A radiant lamp of 0.34 kg hangs beside a work area. This post carries it from the deck.

The deck is 5 mm thick and has two countersunk Ø5.5 holes for M5 screws from below, 13 mm apart from front to back; the datum is midway between them. A bracket 5 mm thick bolts to the post's front, 12.5 mm ahead of the datum, with two Ø4.5 holes at 142 and 154 mm above the deck. The lamp's middle is 157 mm to the right and its far end 257 mm. Allow for a 20 N knock down on that end.

To the left there is little room: a cord clamp stands 7 mm from the datum. The air is warm and the post gets wiped. One piece, for a single cell.

The cord clamp decides the width: with 7 mm free to the left, a flat bar 12 mm wide leaves 1 mm. Its depth of 25 mm holds the two M5 threads in line, 13 mm apart, and puts the front face 12.5 mm ahead, where the bracket wants it.

Stock bar of 6061-T6 needs only sawing to 160 mm, drilling and tapping; for one piece, nothing is quicker. It is anodised against wiping and warmth.

Lamp and knock give 0.34 × 9.81 × 0.157 + 20 × 0.257 = 5.7 N m, and they bend the bar across its thin side. With a section modulus of 25 × 12² / 6 = 600 mm³, that is 9.5 MPa. At the foot the bar tips over an edge 6 mm from the screws, so each sees about 475 N. Their threads are 13 mm deep. The bracket's M4 threads are 9 mm deep in the front face.

CAD program (build123d, mm):

```python
"""Stand upright."""

from typing import NamedTuple
from build123d import *

def frame(origin, z, x):
    return Plane(origin, x, z).location


RAIL_H = 80
DECK_T = 5
DECK = RAIL_H + DECK_T
STAND_BAR = (12, 25)
STAND_H = 160
BRACKET_Z = 233
PITCH = {2: 0.4, 2.5: 0.45, 3: 0.5, 4: 0.7, 5: 0.8, 6: 1, 8: 1, 10: 1, 12: 1, 18: 1, 25: 1.5, 30: 1.5}  # from M8 on, the fine threads of sockets and fittings
REAM_RUN_OUT = 0.6
DOWN = (Align.CENTER, Align.CENTER, Align.MAX)
UP = (Align.CENTER, Align.CENTER, Align.MIN)
FLIP = Rot(180, 0, 0)


class Holes(NamedTuple):
    """Like holes, each going down the z axis of its place. kind: drilled, blind, flat, reamed, "reamed blind", sunk, tapped or "tapped through"."""

    places: list
    d: float
    depth: float
    kind: str = "drilled"

    def at(self, location):
        return self._replace(places=[location * place for place in self.places])


def drill(*groups):
    for places, d, depth, kind in groups:
        with Locations(*places):
            if kind == "sunk":
                Cone(d / 2 - depth, d / 2, depth, align=DOWN, mode=Mode.SUBTRACT)
            else:
                Cylinder(d / 2, depth, align=DOWN, mode=Mode.SUBTRACT)
            if kind == "tapped":
                Cylinder((d - PITCH[d]) / 2, depth + 2 * PITCH[d], align=DOWN, mode=Mode.SUBTRACT)
            if kind == "reamed blind":
                Cylinder(round(d - 0.2, 1) / 2, depth + REAM_RUN_OUT, align=DOWN, mode=Mode.SUBTRACT)


STAND_SCREWS = [Pos(0, y) * FLIP for y in (-6.5, 6.5)]  # from under the deck
BRACKET_SCREW_Z = (-6, 6)
STAND_HOLES = [Holes([frame((0, -STAND_BAR[1] / 2, BRACKET_Z - DECK + z), (0, -1, 0), (1, 0, 0)) for z in BRACKET_SCREW_Z], 4, 9, "tapped"), Holes(STAND_SCREWS, 5, 13, "tapped")]

with BuildPart() as upright:
    Box(*STAND_BAR, STAND_H, align=UP)
    drill(*STAND_HOLES)

result = upright.part
```
